This fork ends a robot's forearm and holds the tilting wrist with its gear trains. Origin: tilt axis, mid-width; x forward, y left, z up.

- Forearm: face x = −194, Ø120; eight M5 on Ø108; 5 mm dowel at z = −54. Bearing carrier: Ø68, four M4 on Ø78.
- Cross-shaft sleeves: x = −135, both sides, Ø65, seated at y = ±58, four M4 on Ø76.
- Tilt axis, seated at y = ±58: left, reducer Ø80 with a Ø104 flange, eight M4 on Ø93; right, sleeve as above. All screw circles straddle the axes.
- Idler pins: x = −67.5, Ø12, shoulders at y = ±66, M5.
- Oil-tight covers at y = ±70, M4 at (x, z): both (−172, ±37); left (−90, ±56), (0, ±64), (55, ±32); right (−90, ±52), (0, ±52), (45, ±26).
- Wrist body: 92 wide, 94 swing radius. Tool ring: 46 radius, tilting ±140°.
- Mastering slot: left cheek's front, at z = 0, 6 wide and 2 deep, in line with the wrist body's at zero tilt.
- Torque: 190 N m about x, 175 N m about y. Coolant outside. 1,500 yearly.

Two gear rooms, a fork and a flange in one oil-tight piece call for a casting. A356 keeps the forearm's end light, and T6 ageing gives the threads strength.

The pattern parts at z = 0, and the bridge and the cheeks' inner faces lean away from there. The fork's gap is 96 mm, which leaves 2 mm beside the wrist body. The bridge ends at x = −97, 3 mm beyond the body's swing. Two flats cut its corners 47.8 mm from the tilt axis, so the tool ring passes with 1.8 mm to spare at ±140°.

Each cheek is a tray with a 12 mm rim, wide enough for the cover's screws and its seal. The floor is milled to y = ±58 only round the seats. One Ø65 bore runs right through at x = −135, so both cross shafts share a line.

Eighteen tapped holes open into the fork's gap: the twelve M4 round the tilt axis, the two M5 of the idlers and, at the bridge's flats, the front two M4 of each cross-shaft sleeve. Their screws need thread locker, or oil gets out and coolant in.

At the rear, eight M5 at 7 kN hold 8 × 7 × 0.12 × 54 = 363 N m by friction, against 190.

The part in FreeCAD (millimetres):

```python
"""Wrist housing. J5 is the tilt axis."""

import math

import FreeCAD as App
import Part
from FreeCAD import Vector

UP = Vector(0, 0, 1)
LEFT = Vector(0, 1, 0)
FORE = Vector(1, 0, 0)
AFT = Vector(-1, 0, 0)
ORIGIN = Vector(0, 0, 0)
FOREARM_LENGTH = 860
LIMITS = {"J5": (-140, 140)}
DRAFT = 1.5
LEAD_IN = 0.5
DOWEL_DEPTH = 9
ZERO_SLOT = (6, 2)  # width and depth of the mastering slot, which lines up with the wrist body's at zero tilt
SIDE_DRAFT = 1.2  # degrees by which the bridge's front and the cheeks' inner faces lean away from the parting at z = 0
FOREARM_END = 666
FOREARM_FLANGE = 14
WRIST_FLANGE_D = 120
CROSS_X = -135  # the cross shafts
FORK_GAP = 48
CHEEK_FLOOR = 58
CHEEK_Y = 70
CHEEK_R, REDUCER_CHEEK_R = 58, 70
CHEEK_WALL = 12
SWING_R = 97
BRIDGE_FLAT = 39  # from the cross shafts: the tool passes here at the ends of J5
PITCH = {4: 0.7, 5: 0.8}
J5_NOSE_D = 80
J5_CASE_SCREWS = (4, 12, 3.6, 93, 8, 22.5)  # size, length, grip, bolt circle, count, first angle
SLEEVE_Y, SLEEVE_D = (39, 66), 65
CARRIER_D = 68


def plane(at, way):
    """The placement at a point whose z looks along way."""
    x_dir = LEFT if abs(way.x) > 0.01 and abs(way.y) < 0.01 else FORE
    return App.Placement(at, App.Rotation(x_dir, way.cross(x_dir), way, "ZXY"))


def polar(radius, degrees):
    return radius * math.cos(math.radians(degrees)), radius * math.sin(math.radians(degrees))


def circle_of(at, way, diameter, count, first=0):
    """The points of a bolt circle."""
    return [plane(at, way).multVec(Vector(*polar(diameter / 2, first + 360 * k / count), 0)) for k in range(count)]


def revolved(profile, at, way):
    """A solid turned from (radius, height) points about way."""
    points = [Vector(r, 0, h) for r, h in profile]
    solid = Part.Face(Part.makePolygon(points + points[:1])).revolve(ORIGIN, UP, 360)
    solid.Placement = plane(at, way)
    return solid


def trim(shape, at, way):
    """Takes off all that lies beyond the plane through a point that looks along way."""
    beyond = Part.makeBox(800, 800, 400, Vector(-400, -400, 0))
    beyond.Placement = plane(at, way)
    return shape.cut(beyond)


def parted(at, way, pull):
    """A facet that lies along the pull, as the two that lean in from the parting through its point."""
    return [(at, way + pull * (side * math.tan(math.radians(SIDE_DRAFT)))) for side in (-1, 1)]


def belt_shape(near, far, y, inset=0):
    """The outline round two circles, one on the cross shaft and one on J5."""
    near, far = near - inset, far - inset
    lean = 90 + math.degrees(math.asin((far - near) / -CROSS_X))
    (nx, nz), (fx, fz) = polar(near, lean), polar(far, lean)
    far_low, far_high = Vector(fx, y, -fz), Vector(fx, y, fz)
    near_low, near_high = Vector(CROSS_X + nx, y, -nz), Vector(CROSS_X + nx, y, nz)
    return Part.Wire([
        Part.Arc(far_low, Vector(far, y, 0), far_high).toShape(),
        Part.LineSegment(far_high, near_high).toShape(),
        Part.Arc(near_high, Vector(CROSS_X - near, y, 0), near_low).toShape(),
        Part.LineSegment(near_low, far_low).toShape(),
    ])


def drill(at, way, d, depth):
    """A plain hole that starts at a point and goes in against way."""
    r = d / 2
    return revolved([(0, 0), (r, 0), (r, -depth), (0, -depth)], at, way)


def seat(at, way, d, depth):
    """A bored fit with a lead-in."""
    r = d / 2
    return revolved([(0, 0), (r + LEAD_IN, 0), (r, -LEAD_IN), (r, -depth), (0, -depth)], at, way)


def tapped(size, engaged, way, points):
    """Tapped holes for screws that engage so far."""
    pitch = PITCH[size]
    r, h = size / 2, engaged + 2 * pitch
    core, drilled = round(size - pitch, 1) / 2, h + 2 * pitch
    profile = [(0, 0), (r, 0), (r, -h), (core, -h), (core, -drilled), (0, -drilled - core * math.tan(math.radians(20)))]
    return [revolved(profile, at, way) for at in points]


def bolt_circle(at, way, screws, through=0):
    """The tapped holes of a bolt circle."""
    size, length, grip, diameter, count, first = screws
    return tapped(size, through or length - grip, way, circle_of(at, way, diameter, count, first))


WRIST_REAR = FOREARM_END - FOREARM_LENGTH
IDLER_SEAT = SLEEVE_Y[1] - 5
CARRIER_SCREWS = (4, 12, 3.6, 78, 4, 45)
SLEEVE_SCREWS = (4, 12, 3.6, 76, 4, 45)
FOREARM_DOWEL_Z = -54  # a dowel clocks each of the forearm's flanges
WRIST_SCREWS = (5, 25, FOREARM_FLANGE, 108, 8, 22.5)


def wrist_cover_bolts(side):
    near, far = CHEEK_R - CHEEK_WALL / 2, (REDUCER_CHEEK_R if side > 0 else CHEEK_R) - CHEEK_WALL / 2
    (rx, rz), front, top = polar(near, 135), polar(far, 30), polar(far, 90)
    upper = [(CROSS_X + rx, rz), (CROSS_X * 2 / 3, (2 * near + far) / 3), top, front]
    spots = upper + [(x, -z) for x, z in upper]
    return tapped(4, 20 - 11, Vector(0, side, 0), [Vector(x, side * CHEEK_Y, z) for x, z in spots])


def cheek_outline(side, y, inset=0):
    return belt_shape(CHEEK_R, REDUCER_CHEEK_R if side > 0 else CHEEK_R, y, inset)


def wrist_flange():
    """The turned rear end, with its flange's front corner rounded."""
    radius = 6
    rim = Vector(WRIST_REAR, WRIST_FLANGE_D / 2, 0)
    corner = Vector(WRIST_REAR + 19, WRIST_FLANGE_D / 2, 0)
    neck = Vector(WRIST_REAR + 40, 50, 0)
    back, on = (rim - corner).normalize(), (neck - corner).normalize()
    half = back.getAngle(on) / 2
    inward = (back + on).normalize()
    start = corner + back * (radius / math.tan(half))
    middle = corner + inward * (radius / math.sin(half) - radius)
    end = corner + on * (radius / math.tan(half))
    before = Part.makePolygon([Vector(WRIST_REAR, 0, 0), rim, start])
    after = Part.makePolygon([end, neck, Vector(CROSS_X, 49, 0), Vector(CROSS_X, 0, 0), Vector(WRIST_REAR, 0, 0)])
    profile = Part.Wire(before.Edges + [Part.Arc(start, middle, end).toShape()] + after.Edges)
    return Part.Face(profile).revolve(ORIGIN, FORE, 360)


def wrist_housing_blank():
    """The pattern parts at z = 0; the bridge and the insides of the cheeks lean away from there."""
    housing = wrist_flange()
    housing = housing.fuse(Part.makeCylinder(51, 2 * CHEEK_FLOOR, Vector(CROSS_X, -CHEEK_FLOOR, 0), LEFT)).removeSplitter()
    flats = [App.Rotation(LEFT, end - math.copysign(90, end)).multVec(FORE) for end in LIMITS["J5"]]
    for at, way in parted(Vector(-SWING_R, 0, 0), FORE, UP) + [(way * BRIDGE_FLAT + Vector(CROSS_X, 0, 0), way) for way in flats]:
        housing = trim(housing, at, way)
    for side in (1, -1):
        inward = Vector(0, -side, 0)
        cheek = Part.Face(cheek_outline(side, side * (FORK_GAP - 1))).extrude(inward * (FORK_GAP - 1 - CHEEK_Y))
        for at, way in parted(Vector(0, side * FORK_GAP, 0), inward, UP):
            cheek = trim(cheek, at, way)
        housing = housing.fuse(cheek).removeSplitter()
        slope = math.tan(math.radians(2 * DRAFT))
        depth = CHEEK_Y - CHEEK_FLOOR - 3
        mouth = cheek_outline(side, side * CHEEK_Y, CHEEK_WALL)
        bottom = cheek_outline(side, side * (CHEEK_Y - depth), CHEEK_WALL + depth * slope)
        housing = housing.cut(Part.makeLoft([mouth, bottom], True, True))
        boss = Part.makeCone(11, 11 + 10 * slope, 10, Vector(CROSS_X / 2, side * (SLEEVE_Y[1] + 2), 0), inward)
        housing = housing.fuse(boss).removeSplitter()
    return housing


def cheek_cuts(side):
    way, floor = Vector(0, side, 0), side * (CHEEK_FLOOR + 4)
    cross, tilt = Vector(CROSS_X, side * CHEEK_FLOOR, 0), Vector(0, side * CHEEK_FLOOR, 0)
    cuts = [
        drill(Vector(CROSS_X, floor, 0), way, 88, 4),
        seat(cross, way, SLEEVE_D, CHEEK_FLOOR + 4),
        drill(Vector(0, floor, 0), way, 106 if side > 0 else 88, 4),
        seat(tilt, way, J5_NOSE_D if side > 0 else SLEEVE_D, 14),
    ]
    cuts += bolt_circle(cross, way, SLEEVE_SCREWS)
    cuts += bolt_circle(tilt, way, J5_CASE_SCREWS if side > 0 else SLEEVE_SCREWS, 10)
    cuts += [
        drill(Vector(CROSS_X / 2, side * (SLEEVE_Y[1] + 3), 0), way, 24, 3),
        seat(Vector(CROSS_X / 2, side * SLEEVE_Y[1], 0), way, 12, 5),
    ]
    cuts += tapped(5, 13, way, [Vector(CROSS_X / 2, side * IDLER_SEAT, 0)])
    return cuts + wrist_cover_bolts(side)


rear = Vector(WRIST_REAR, 0, 0)
slot_width, slot_bite = ZERO_SLOT
WRIST_HOUSING_CUTS = (
    [seat(rear, AFT, CARRIER_D, 45)]
    + bolt_circle(rear, AFT, WRIST_SCREWS)
    + bolt_circle(rear, AFT, CARRIER_SCREWS)
    + cheek_cuts(1)
    + cheek_cuts(-1)
    + [drill(Vector(WRIST_REAR, 0, FOREARM_DOWEL_Z), AFT, 5, DOWEL_DEPTH)]
    # the mastering slot's round end is all that reaches into the rim
    + [drill(Vector(REDUCER_CHEEK_R - slot_bite + slot_width / 2, CHEEK_Y, 0), LEFT, slot_width, CHEEK_Y - FORK_GAP + 0.5)]
)

piece = wrist_housing_blank()
for tool in WRIST_HOUSING_CUTS:
    piece = piece.cut(tool)

result = piece
Part.show(result)
```
